- Job: hard front cover of a prosthetic hand's palm; it backs a stretched rubber skin.
- Datum: wrist axis, z up from the wrist plug's end, +y toward the palm, −x toward the thumb.
- Chassis: flat face at y = 11.5 with M2 threads at x = 2, z = 60 and 84.
- Back cover: meets it at y = −4, with edges at x = −35 and +35.5 (z = 50), −38 and +44 (z = 95).
- Rubber skin: its 1.2 mm lips enter that joint on both flanks, z = 60 to 85, and must be gripped.
- Thumb: sweeps x below −6 up to z = 46.4, and up to z = 54 only where x is below −14.
- A 12 mm gear, 3 mm wide, turns at (22, 7.5, 47).
- Wrist plate ends at z = 25.5; the knuckle block starts at z = 99, falling to 92 beside the little finger.
- Load: at most 130 N from gripped objects, 32 N from each finger.
- 600 a year.

The shell has to carry grip pressure into the chassis, stay clear of the thumb, and hold the rubber's lips. I mould it in PC-ABS with a 1.6 mm wall, open toward the back, so that a plain two-part mould draws it along y.

Two 5 mm bosses stand on the chassis face at y = 11.5 and pass the pressure straight into it. The countersunk M2 heads sit 0.3 mm under the surface, so the rubber lies flat over them.

On both flanks the joint edge is notched 1.0 mm deep. The 1.2 mm lips are squeezed by 0.2 mm when the back cover closes. The thumb's corner is cut away at x = −5.5 and z = 55 with an 8 mm radius. Inside, a 13.2 mm relief gives the gear 0.6 mm all round without thickening the palm; it thins the wall there to about 0.9 mm, over a band 5 mm high. The top edge stops at about z = 98 over the middle finger, below the knuckle block.

The part in build123d (millimetres):

```python
"""Palm shell. It backs the gaiter"""

import math
from bisect import bisect
from collections import namedtuple
from functools import cache
from itertools import accumulate
from build123d import *
from build123d.topology.utils import BRepOffsetAPI_ThruSections

DRAFT = 1
Finger = namedtuple("Finger", "x y z fan twist bent proximal distal")
FINGERS = {
    "index": Finger(-28, -9, 116.5, -2, -1, 0, "short", "long"),
    "middle": Finger(-7, -15, 118, 0, 4, -2, "long", "long"),
    "ring": Finger(16, -11.5, 116, 4, 8, 0, "medium", "medium"),
    "little": Finger(36, -5.5, 110, 10, 12, 1, "short", "short"),
}
NUT_PIN = (13.3, -2)
BLOCK_TOP = -4.5
BLOCK_FACE = 7
HORN_TOP = 12.8
HORN_ROWS = [(BLOCK_TOP, -11.2, BLOCK_FACE, 1), (-1, -10.8, 7, 1), (3, -10.2, 6.6, 1), (6, -9.8, 5.6, 1), (10, -9.1, 3, 0.97), (12, -8.5, 0.4, 0.87), (HORN_TOP, -7.9, -1.6, 0.74)]  # z, back, palm, share of the width
DECK_UNDER = -17
GEAR_MODULE = 0.4
SCREW_TEETH = 28
GEAR_W = 3
GEAR_GAP = 0.5
NUT_Y = NUT_PIN[0]
HOUSING_L = 45
HOUSING_END = DECK_UNDER - HOUSING_L
PALM_ROWS = [
    (25.6, -22.6, 22.8, -22.8, 20.5, 2.0, 2.0),
    (30, -26.5, 26.3, -23.3, 19.5, 2.1, 2.3),
    (38, -31.5, 31, -24.2, 17.8, 2.4, 2.8),
    (50, -35, 35.5, -25.5, 16.5, 2.6, 3.4),
    (65, -36.8, 39.2, -26.4, 15.5, 2.7, 3.8),
    (80, -37.6, 42, -26.4, 15.2, 2.7, 4),
    (95, -38, 44.2, -25.4, 15.2, 2.7, 4),
    (110, -38.2, 45.6, -24, 15.2, 2.7, 4),
]
PALM_SEAM, BACK_SKEW, PALM_SKEW = -4, -0.16, 0.12
SHELL_WALL = 1.6
GAITER_TOP = [(-45, 101.4), (-28, 102.2), (-7, 103.4, 60), (16, 101.2, 60), (30, 96.6, 30), (52, 93)]
SHOULDER = 2.2
PALM_SHELL_DROP, THUMB_GATE = 5, (-5.5, 55, 8)
PANEL_EDGE = [(40, -20), (62, -21), (78, -20), (88, -16), (98, -9), (110, -3)]  # z, x of the crease on the back
PANEL_RISE, KNUCKLE_RISE = 0.9, 1.4
SPINE_X = 2
WEB_Y = (8, 11.5)
PALM_SCREWS = (60, 84)
BOSS_D = 5
LIP_Z = (60, 85)
LIP_T = 1.2
LIP_SQUEEZE = 0.2


def sin(a):
    return math.sin(math.radians(a))


def cos(a):
    return math.cos(math.radians(a))


def tan(a):
    return math.tan(math.radians(a))


def between(rows, x):
    """The row at x, on curves that pass through the given rows and never overshoot them."""
    k = min(max(bisect([r[0] for r in rows], x) - 1, 0), len(rows) - 2)
    rate = lambda i, j: (rows[i + 1][j] - rows[i][j]) / (rows[i + 1][0] - rows[i][0])

    def slope(i, j):
        p, q = rate(max(i - 1, 0), j), rate(min(i, len(rows) - 2), j)
        return 2 * p * q / (p + q) if p * q > 0 else 0

    h = rows[k + 1][0] - rows[k][0]
    t = min(max((x - rows[k][0]) / h, 0), 1)
    return [(1 + 2 * t) * (1 - t) ** 2 * rows[k][j] + t * (1 - t) ** 2 * h * slope(k, j) + t * t * (3 - 2 * t) * rows[k + 1][j] + t * t * (t - 1) * h * slope(k + 1, j) for j in range(1, len(rows[0]))]


def ease(x, start, end):
    t = min(max((x - start) / (end - start), 0), 1)
    return t * t * (3 - 2 * t)


def steps(start, end, count):
    return [start + (end - start) * k / (count - 1) for k in range(count)]


def outline(*corners):
    """A face through corners (u, v) or (u, v, fillet radius)."""
    points, ends, edges = [Vector(*c[:2]) for c in corners], [], []
    for k, (p, corner) in enumerate(zip(points, corners)):
        a, b = (points[k - 1] - p).normalized(), (points[(k + 1) % len(points)] - p).normalized()
        r, half = corner[2] if len(corner) > 2 else 0, a.get_angle(b) / 2
        ends.append((p + a * (r / tan(half)), p + (a + b).normalized() * (r / sin(half) - r), p + b * (r / tan(half))) if r else (p, None, p))
    for (start, middle, end), following in zip(ends, ends[1:] + ends[:1]):
        if middle is not None:
            edges.append(Edge.make_three_point_arc(start, middle, end))
        if (following[0] - end).length > 1e-6:
            edges.append(Edge.make_line(end, following[0]))
    face = Face(Wire(edges))
    return face if face.normal_at().Z > 0 else -face


def above(line, drop=0.0):
    """All that lies over a line across the hand, as a face."""
    return outline(*[(p[0], p[1] - drop, *p[2:]) for p in line], (line[-1][0], 135), (line[0][0], 135))


def upright(at, d, start, end):
    """A round along z through (x, y)."""
    return Solid.make_cylinder(d / 2, abs(end - start), Plane((*at, min(start, end))))


def post(x, z, d, start, end, taper=0.0):
    """A round along y through (x, z), with the diameter d at start."""
    plane = Plane((x, start, z), z_dir=(0, math.copysign(1, end - start), 0), x_dir=(0, 0, 1))
    length = abs(end - start)
    return Solid.make_cone(d / 2, d / 2 - length * tan(taper), length, plane) if taper else Solid.make_cylinder(d / 2, length, plane)


def smooth(points, closed=False):
    return Edge.make_spline(points, periodic=closed, parameters=list(range(len(points) + closed)))


def lofted(rings, closed=True):
    """A solid through rings of points; open rings are shut by a straight line."""
    skin = BRepOffsetAPI_ThruSections(True)
    skin.CheckCompatibility(False)  # the rings are in step already; matching them anew twists a bent loft
    skin.SetMaxDegree(4)
    for r in rings:
        skin.AddWire(Wire([smooth(r, True)] if closed else [smooth(r), Edge.make_line(r[-1], r[0])]).wrapped)
    return Compound.cast(skin.Shape()).solid()


def along(points, fractions):
    """Points at the given fractions of a finely divided line."""
    run = [0, *accumulate((b - a).length for a, b in zip(points, points[1:]))]
    spots = [(min(bisect(run, f * run[-1]), len(run) - 1) - 1, f * run[-1]) for f in fractions]
    return [points[i] + (points[i + 1] - points[i]) * ((s - run[i]) / (run[i + 1] - run[i])) for i, s in spots]


def full(angle, n):
    """A point of a superellipse: n = 2 is a circle, 4 nearly a square."""
    r = (abs(cos(angle)) ** n + abs(sin(angle)) ** n) ** (-1 / n)
    return r * cos(angle), r * sin(angle)


@cache
def palm_line(z, grow, side):
    """The back (side -1) or the palm (side 1) at height z, from the little-finger side to the thumb side, grown outward."""
    def plain(z):
        x0, x1, back, palm, n_back, n_palm = between(PALM_ROWS, z)
        deep, n, skew = (palm, n_palm, PALM_SKEW) if side > 0 else (back, n_back, BACK_SKEW)
        skew *= ease(z, 25, 90)
        lean = tan(1.5 * DRAFT) * max(deep - PALM_SEAM, 0)
        return [Vector((x0 + x1) / 2 + u * ((x1 - x0) / 2 - lean * v * (1 - v)), PALM_SEAM + v * (deep - PALM_SEAM) * (1 + skew * u), z) for u, v in (full(a, n) for a in steps(0, 180, 91))]

    low, high = max(z - 1, PALM_ROWS[0][0]), min(max(z, PALM_ROWS[0][0]) + 1, PALM_ROWS[-1][0])
    here, below, above, line = plain(z), plain(low), plain(high), []
    for k, p in enumerate(here):
        way = here[k + 1] - here[k - 1] if 0 < k < 90 else Vector(0, side if k == 0 else -side)
        out = Vector(way.Y, -way.X).normalized() * side
        line.append(p + out * (grow * math.hypot(1, (above[k] - below[k]).dot(out) / (high - low))))
    return line


def relief(p):
    """The raised middle panel of the back, and the ridges that run up to the four knuckles."""
    panel = ease(p.X - between(PANEL_EDGE, p.Z)[0], -1.5, 1.5) * ease(p.X, 30, 8) * ease(p.Z, 48, 78) * PANEL_RISE
    crests = [(knuckle(name) * Pos(0, HORN_ROWS[0][1], BLOCK_TOP)).position.X for name in FINGERS]
    ridges = sum(math.exp(-(((p.X - x) / 3.6) ** 2)) for x in crests) * ease(p.Z, 88, 108) * KNUCKLE_RISE
    return p - Vector(0, (panel + ridges) * ease(p.Y, -9, -14))


def shoulder(p):
    """The gaiter rounds in toward the fingers."""
    return p - Vector(0, SHOULDER * ease(p.Z - between(GAITER_TOP, p.X)[0], -7, 5) * ease(p.Y, 2, 12))


def round_crease(line):
    """Points of a line across the back that crowd round the panel's crease, so that a loft keeps it crisp."""
    fine, x = steps(0, 1, 1001), between(PANEL_EDGE, line[0].Z)[0]
    at = min(zip(along(line, fine), fine), key=lambda pair: abs(pair[0].X - x))[1]
    return along(line, [between([(0, 0), (0.6, at - 0.03), (0.72, at + 0.03), (1, 1)], t)[0] for t in steps(0, 1, 67)])


@cache
def shell_body(grow, side, sculpted=False):
    """The back or the palm half of the hand as a solid."""
    heights = steps(PALM_ROWS[0][0] + 0.1 * grow, PALM_ROWS[-1][0] - 0.1 * grow, 30 if sculpted else 18)
    lines = [palm_line(z, grow, side) for z in heights]
    return lofted([[relief(p) for p in round_crease(line)] if sculpted else [shoulder(p) for p in along(line, steps(0, 1, 25))] for line in lines], closed=False)


def palm_at(x, z):
    return min(palm_line(z, 0, 1), key=lambda p: abs(p.X - x)).Y


@cache
def knuckle(name):
    f = FINGERS[name]
    return Pos(f.x, f.y, f.z) * Rot(0, f.fan, 0) * Rot(0, 0, f.twist)


def front_prism(face, y0, y1):
    """A front view (x, z) drawn out along y."""
    return Solid.extrude(Plane.XZ.offset(-y0) * face, (0, y1 - y0, 0))


SUNK_D = 4.5  # head of an M2 countersunk screw
PALM_SEATS = [palm_at(SPINE_X, z) - 0.3 for z in PALM_SCREWS]


def countersink(z, seat, way):
    """The cone and the well over it, for a screw that points along way * y."""
    return [post(SPINE_X, z, SUNK_D, seat, seat + way * (SUNK_D - 2.2) / 2, 45), post(SPINE_X, z, SUNK_D, seat, seat - way * 3, -DRAFT)]


def edge_cut(face, side, x, z):
    """A front view drawn out from the seam to the back (side -1) or the palm; it leans along (x, z), which gives the edge its draft."""
    return Solid.extrude(Plane.XZ.offset(side - PALM_SEAM) * face, Vector(x * tan(0.7 * DRAFT), side, z * tan(0.7 * DRAFT)) * 30)


def wrist_end():
    return outline((-50, 15), (50, 15), (50, PALM_ROWS[0][0]), (-50, PALM_ROWS[0][0]))


def flank(end, outside, inside, longer=0.0):
    """A band in the front view along the little-finger side (end 0) or the thumb side (end -1), between two offsets from the skin."""
    heights = steps(LIP_Z[0] - longer, LIP_Z[1] + longer, 5)
    return outline(*((palm_line(z, grow, 1)[end].X, z) for grow, zs in ((outside, heights), (inside, heights[::-1])) for z in zs))


def palm_shell_outer():
    x, z, r = THUMB_GATE
    with BuildPart() as outer:
        add(shell_body(0, 1))
        for cut in (edge_cut(above(GAITER_TOP, PALM_SHELL_DROP), 1, 0, -1), edge_cut(outline((x, 14), (x, z, r), (-51, z), (-51, 14)), 1, 1, 1), edge_cut(wrist_end(), 1, 0, 1)):
            add(cut, mode=Mode.SUBTRACT)
        for z, seat in zip(PALM_SCREWS, PALM_SEATS):
            add(countersink(z, seat, -1), mode=Mode.SUBTRACT)
    return outer.part


def palm_shell_room():
    """The hollow, less the bosses, with a relief over the little finger's gear and notches in the seam for the gaiter's lips."""
    with BuildPart() as room:
        add([shell_body(-SHELL_WALL, 1), knuckle("little") * upright((0, NUT_Y), GEAR_MODULE * (SCREW_TEETH + 5), HOUSING_END - GEAR_W - 3 * GEAR_GAP, HOUSING_END + GEAR_GAP)])
        add([front_prism(flank(end, 2, -2 * SHELL_WALL, 0.5), PALM_SEAM, PALM_SEAM + LIP_T - LIP_SQUEEZE) for end in (0, -1)])
        for z, seat in zip(PALM_SCREWS, PALM_SEATS):
            add(post(SPINE_X, z, BOSS_D, WEB_Y[1], 25, -2 * DRAFT), mode=Mode.SUBTRACT)
            add(post(SPINE_X, z, 2.2, WEB_Y[1], seat - (SUNK_D - 2.2) / 2))
    return room.part


with BuildPart() as shell:
    add(palm_shell_outer())
    add(palm_shell_room(), mode=Mode.SUBTRACT)

result = shell.part
```
